A servo motor works near its rated torque for weeks and needs moving air. This part carries a fan on the motor's side and guides its air. Datum: the motor's flange face, on the shaft axis.

- Motor: 225 mm long, body 176 mm square, flange 180 mm square and 18 mm thick.
- Four stand-offs with M5 threads end 120 mm from the axis. They are 132 mm apart along the motor and 60 mm across, centred 105 mm behind the datum.
- Fan: 120 mm square, 38 mm thick, 0.55 kg, four M4 screws on a 105 mm square, air opening 112 mm.
- Air should sweep the motor's top and bottom as well as its side.
- Sheet covers end at the datum; stay behind it.
- Indoors, steady vibration. 30 a year.

The fan blows at the motor's side, and the air has to be turned round two corners. A U of folded sheet does that with two bends and no tooling.

The back is 200 mm high, so inside the sheet there are 10.5 mm above and below the 176 mm body. The legs reach 20 mm over the motor's top and bottom, which sends the air along those faces. The 206 mm length starts 2 mm behind the datum and covers most of the motor.

DC01 at 1.5 mm carries the half-kilogram fan between stand-offs only 132 mm apart. The fan opening is 114 mm, just wider than the fan's own. The stand-off screws lie just outside the fan's frame, so the shroud comes off with the fan still on it. The part is laser-cut, folded and powder-coated.

The part in build123d (millimetres):

```python
"""Fan shroud. Leads the fan's air over the top and the bottom of the motor.

The origin is on the fan's axis, at the inner face of the back: 105 behind the motor's flange face and 120 to the side of the shaft axis.
x runs along the motor to the rear, y over the shroud's height, and z away from the motor.
"""

from typing import NamedTuple
from build123d import *

REAR = (1, 0, 0)
UP = (0, 0, 1)
BOTH = (-1, 1)
PILOT_FIT = 0.02
PRESS_FIT = 0.02
METRIC = {3: (0.5, 3.4, 6.5, 3.4, 5.5, 3, 2.5), 4: (0.7, 4.5, 8, 4.4, 7, 4, 3), 5: (0.8, 5.5, 10, 5.5, 8.5, 5, 4),
          6: (1, 6.6, 11, 6.5, 10, 6, 5), 8: (1.25, 9, 15, 8.5, 13, 8, 6), 10: (1.5, 11, 18, 11, 16, 10, 8),
          12: (1.75, 13.5, 20, 13, 18, 12, 10), 16: (2, 17.5, 26, 17, 24, 16, 14), 20: (2.5, 22, 33, 21, 30, 20, 17)}
SLOT_PLAY = 2  # of two dowels, the second stands in a slot that points at the first
SHROUD_L = 206
SHROUD_H = 200
SHROUD_REACH = 52
FAN_BORE = 114
FAN_PITCH = 105
STANDOFF_PITCH = (132, 60)
SHEET_T = 1.5
BEND_R = 1.5


class Holes(NamedTuple):
    """A row of like holes that open toward `out`.
    kind: clear, sunk (counterbored), tap, press or slip (reamed for a dowel), slot (for a dowel, long toward `along`), plain."""
    kind: str
    size: float
    out: tuple
    points: list
    depth: float
    through: bool = False
    along: tuple = REAR

    def seats(self, lift=0):
        """Where the screw heads bear, `lift` further out."""
        rise = lift - (METRIC[self.size][3] if self.kind == "sunk" else 0)
        return [facing(Vector(p) + Vector(self.out) * rise, self.out) for p in self.points]

    def drill(self):
        if self.kind == "tap":
            return round(self.size - METRIC[self.size][0] + 0.001, 1)
        if self.kind in ("press", "slip"):
            return self.size - 0.2
        return self.size if self.kind == "plain" else METRIC[self.size][1]

    def drill_depth(self):
        if self.through or self.kind in ("clear", "sunk", "plain"):
            return self.depth
        return self.depth + (3 * METRIC[self.size][0] if self.kind == "tap" else 0.5)

    def finished(self):
        return self.size + {"press": -PRESS_FIT, "slip": PILOT_FIT, "slot": PILOT_FIT}.get(self.kind, 0)


def facing(point, out):
    """A place with its z along `out`, and its x along the motor where it can be."""
    return Plane(point, x_dir=(0, 1, 0) if out[0] else (1, 0, 0), z_dir=out).location


def dowel_slots(row):
    with BuildSketch(*[Plane(p, x_dir=row.along, z_dir=row.out) for p in row.points]) as sketch:
        SlotOverall(row.size + SLOT_PLAY, row.finished())
    return sketch.sketch


def cut_holes(rows):
    for row in rows.values():
        if row.kind == "slot":
            extrude(dowel_slots(row), row.depth, -Vector(row.out), mode=Mode.SUBTRACT)
            continue
        with Locations(*[facing(p, row.out) for p in row.points]):
            if row.kind == "sunk":
                CounterBoreHole(row.drill() / 2, METRIC[row.size][2] / 2, METRIC[row.size][3], row.depth)
            elif row.kind in ("clear", "plain"):
                Hole(row.drill() / 2, row.depth)
            elif row.through:
                Hole(row.finished() / 2, row.depth)
            else:
                CounterBoreHole(row.drill() / 2, row.finished() / 2, row.depth, row.drill_depth())


def outline(corners, plane=Plane.XY):
    """A sketch through corners (u, v); a third number rounds that corner, or chamfers it if negative."""
    with BuildSketch(plane) as sketch:
        Polygon(*[c[:2] for c in corners], align=None)
        for u, v, ease in [c for c in corners if len(c) > 2]:
            corner = sketch.vertices().sort_by_distance((u, v, 0))[0]
            fillet(corner, ease) if ease > 0 else chamfer(corner, -ease)
    return sketch.sketch


def grid(width, height):
    return [(a * width / 2, b * height / 2) for a in BOTH for b in BOTH]


def channel(u0, u1, back, tip, thickness, radius):
    """The section of a sheet folded to a U: outside from u0 to u1, its back at v = back, its legs ending at v = tip."""
    inner = back + (thickness if tip > back else -thickness)
    return [(u0, tip), (u0, back, radius + thickness), (u1, back, radius + thickness), (u1, tip),
            (u1 - thickness, tip), (u1 - thickness, inner, radius), (u0 + thickness, inner, radius), (u0 + thickness, tip)]


SHROUD_SECTION = channel(-SHROUD_H / 2, SHROUD_H / 2, SHEET_T, -SHROUD_REACH, SHEET_T, BEND_R)
SHROUD_HOLES = {
    "fan": Holes("plain", FAN_BORE, UP, [(0, 0, SHEET_T)], SHEET_T),
    "fan screws": Holes("clear", 4, UP, [(x, y, SHEET_T) for x, y in grid(FAN_PITCH, FAN_PITCH)], SHEET_T),
    "stand-offs": Holes("clear", 5, UP, [(x, y, SHEET_T) for x, y in grid(*STANDOFF_PITCH)], SHEET_T)}

with BuildPart() as shroud:
    extrude(outline(SHROUD_SECTION, Plane.YZ), SHROUD_L / 2, both=True)
    cut_holes(SHROUD_HOLES)

result = shroud.part
```
